A drone's arm folds on this pin. Once the arm's lock is open, friction alone must keep it from dropping, and the pin supplies the squeeze.

Along the pin, from the middle of the arm's tongue:
- Tongue: 12 mm thick, 6.1 mm bore.
- A friction washer on each side: 12 mm outside, 6.2 mm bore, 1 mm thick.
- Far fork cheek: from 7 to 12 mm, 6 mm bore. A 9.4 mm recess beyond it takes an M4 button screw, 8 mm long, on a 1 mm spring washer.
- Near cheek: 10 mm bore, open from the near washer outward. The fork is 42 mm round, centred 11 mm above the pin; nothing may stand out.

The squeeze is 1,800 N and must pass through both washers and the tongue to the far cheek. The arm is pinned by hand at assembly. Salt air. 400 a year.

The screw has to pull the near washer toward the far cheek, so the pin needs a head that slides inside the near cheek instead of resting on it. I turn the pin from 303 stainless, which cuts well. It is passivated, but resists salt less than 304 does.

The head is 9.96 mm across and 6 mm long. It guides in the 10 mm bore, presses on the washer and ends 13 mm from the middle, inside the fork's outline. The shank is 5.96 mm and slides in by hand, helped by a tapered nose.

The shank stops 0.5 mm short of the screw's seat. The spring washer therefore bears on the cheek and the screw can go on pulling; a flush or longer pin could stop it.

An M4 thread 8 mm deep takes the screw. Round it the shank keeps about 15 mm², so 1,800 N gives some 118 MPa.

CAD program (CadQuery, mm):

```python
"""Pivot pin."""

import cadquery as cq

PITCH = {2: 0.4, 2.5: 0.45, 3: 0.5, 4: 0.7}
TONGUE_W = 12
PIVOT_D = 6
PIVOT_HEAD = (10, 6)
PIVOT_FIT = 0.04
PIVOT_THREAD = 8
FOLD_SEAT = 12
FRICTION_WASHER = (12, 6.2, 1)
CHEEK = TONGUE_W / 2 + FRICTION_WASHER[2]
PIVOT_OUTSIDE = [((PIVOT_D - PIVOT_FIT) / 2 - 0.5, 0.5 - FOLD_SEAT), ((PIVOT_D - PIVOT_FIT) / 2, 1.3 - FOLD_SEAT), ((PIVOT_D - PIVOT_FIT) / 2, CHEEK), ((PIVOT_HEAD[0] - PIVOT_FIT) / 2 - 0.3, CHEEK),
                 ((PIVOT_HEAD[0] - PIVOT_FIT) / 2, CHEEK + 0.3), ((PIVOT_HEAD[0] - PIVOT_FIT) / 2, CHEEK + PIVOT_HEAD[1])]


def turned(points):
    """Revolves (radius, length) points about the axis, closed along it."""
    closed = [(0, points[0][1])] * bool(points[0][0]) + list(points) + [(0, points[-1][1])] * bool(points[-1][0])
    return cq.Workplane("XZ").polyline(closed).close().revolve(360, (0, 0), (0, 1))


def tapped(z, d, depth):
    """A blind thread, drilled three pitches deeper with a 118 degree point."""
    core, drilled = d - PITCH[d], depth + 3 * PITCH[d]
    return turned([(d / 2, z), (d / 2, z + depth), (core / 2, z + depth),
                   (core / 2, z + drilled), (0, z + drilled + 0.3 * core)])


pin = turned(PIVOT_OUTSIDE).cut(tapped(PIVOT_OUTSIDE[0][1], 4, PIVOT_THREAD))

result = pin
```
